A ring magnet, 36 mm across and 8.8 mm thick, hangs on edge from this piece over the middle of a toy stand. Datum: x from the plumb line, z from the table.

- The base is 6 mm thick. It has a mortise, x 23.9 to 30.1, and an open notch from x = 36.3, both 6.2 mm wide. The piece is fixed there for good, must not go in reversed and must not touch the table.
- A 2 mm cover is glued on the base, at z 6 to 8. Its open notch for the piece starts at x = 21.5 and is 8 mm wide.
- A loose card lies at z 8 to 8.3. Its bridge, x 31.8 to 36.2, is to be held down. Its openings start at x = 22.2 and 36.2 and are 6.6 mm wide.
- The string, 0.5 mm thick, arrives tied in a loop and hangs at x = 0, z about 121. The ring's centre is 74 mm lower and should swing 15° each way, however it is turned.
- The string parts at about 25 N.
- Nothing magnetic. Room: x to 65, z to 150.
- 5,000 a year.

Steel is out, and the slots suit 6 mm sheet, so it is birch plywood, cut in one laser contour.

A 6 mm tenon has a 1.5 mm seat on each side to stand on the base. The 7 mm heel will not enter the mortise, so the arm goes in one way only. Both end 0.2 mm above the table. The arch between them, 5 mm wide and roofed at z = 8.8 mm, straddles the card's bridge.

The leg bows out to clear the ring. Edge-on, the ring still touches at 14°, one degree short; the knee would have to move out about 2 mm.

A 0.7 mm slit leads the tied loop into a 1.6 mm eye, whose bottom lies 0.45 mm lower and keeps it. Behind the eye, a 1.5 x 6 mm strip carries the 25 N at 20 MPa, tension and bending together. The neck, 6.3 mm deep at its thinnest, sees 15 MPa.

CAD program (CadQuery, mm):

```python
"""Arm."""

import cadquery as cq

PLY = 6  # set to the measured sheet, from which base and arm are cut side by side
TIP_R = 0.5  # on the small corners of the wooden pieces
COVER_T = 2
CARD_T = 0.3
CARD_Z = PLY + COVER_T
FOOT_FRONT, HEEL_FRONT, FOOT_BACK = 22.5, 36.5, 43.5
TENON_W, SEAT_W = 6, 1.5  # narrower than the heel, so the arm goes in one way only; a seat on each side
TENON_SHORT, TENON_LEAD = 0.2, 0.5  # tenon and heel end short of the table
LEG_W = TENON_W + 2 * SEAT_W
TENON_X = FOOT_FRONT + LEG_W / 2
ARCH_Z = CARD_Z + CARD_T + 0.5  # between front leg and heel, just over the card, which is drawn flat
TOP_Z, BEAM_H, TIP_X = 134, 7.5, -5.5
BEAM_Z = TOP_Z - BEAM_H
ANKLE_IN, ANKLE_OUT = (FOOT_FRONT, 9.5), (FOOT_BACK, 7.5)
KNEE_IN, KNEE_OUT, KNEE_R = (37, 32.5), (55, 32.5), 15
SHOULDER_IN, SHOULDER_OUT = (33, 97.5), (42.5, 98.5)
NECK_IN, NECK_OUT, BEND_R = (20.5, BEAM_Z), (23.5, TOP_Z), 3
FINGER_W, FINGER_L = 4.6, 14
FINGER_Z = BEAM_Z - FINGER_L
EYE_D, EYE_Z, SLIT_W = 1.6, 121.8, 0.7


def corners(body, *points):
    """The body's edges across the sheet nearest these points."""
    edges = body.edges("|Y").vals()
    return body.newObject([
        min(edges, key=lambda e: (e.Center() - cq.Vector(x, 0, z)).Length) for x, z in points
    ])


arm = (
    cq.Workplane("XZ")
    .polyline([(FOOT_FRONT, TENON_SHORT), (FOOT_BACK, TENON_SHORT), ANKLE_OUT, KNEE_OUT, SHOULDER_OUT, NECK_OUT,
               (TIP_X, TOP_Z), (TIP_X, BEAM_Z), NECK_IN, SHOULDER_IN, KNEE_IN, ANKLE_IN])
    .close()
    .extrude(PLY / 2, both=True)
)
arm = corners(arm, KNEE_IN, KNEE_OUT).fillet(KNEE_R)
arm = corners(arm, NECK_IN, NECK_OUT, SHOULDER_IN, SHOULDER_OUT, ANKLE_IN, ANKLE_OUT).fillet(BEND_R)

# Arch between front leg and heel
arch = (
    cq.Workplane("XZ")
    .moveTo(FOOT_FRONT + LEG_W, 0)
    .rect(HEEL_FRONT - FOOT_FRONT - LEG_W, ARCH_Z, centered=False)
    .extrude(PLY, both=True)
)
# Tenon, between two seats that stand on the base
seats = (
    cq.Workplane("XZ")
    .center(TENON_X, PLY / 2)
    .rarray(TENON_W + SEAT_W, 1, 2, 1)
    .rect(SEAT_W, PLY)
    .extrude(PLY, both=True)
)
arm = arm.cut(arch).cut(seats)
arm = arm.faces("<Z").edges("|Y").chamfer(TENON_LEAD)

# Finger, with the eye and the slit that lets the string in
finger = (
    cq.Workplane("XZ")
    .moveTo(0, FINGER_Z + FINGER_L / 2)
    .rect(FINGER_W, FINGER_L)
    .extrude(PLY / 2, both=True)
)
arm = arm.union(finger)
arm = corners(arm, (TIP_X, TOP_Z), (TIP_X, BEAM_Z),
              (-FINGER_W / 2, FINGER_Z), (FINGER_W / 2, FINGER_Z)).fillet(TIP_R)
eye = cq.Workplane("XZ").moveTo(0, EYE_Z).circle(EYE_D / 2).extrude(PLY, both=True)
slit = cq.Workplane("XZ").moveTo(-FINGER_W / 2, EYE_Z).rect(FINGER_W, SLIT_W).extrude(PLY, both=True)

result = arm.cut(eye).cut(slit)
```
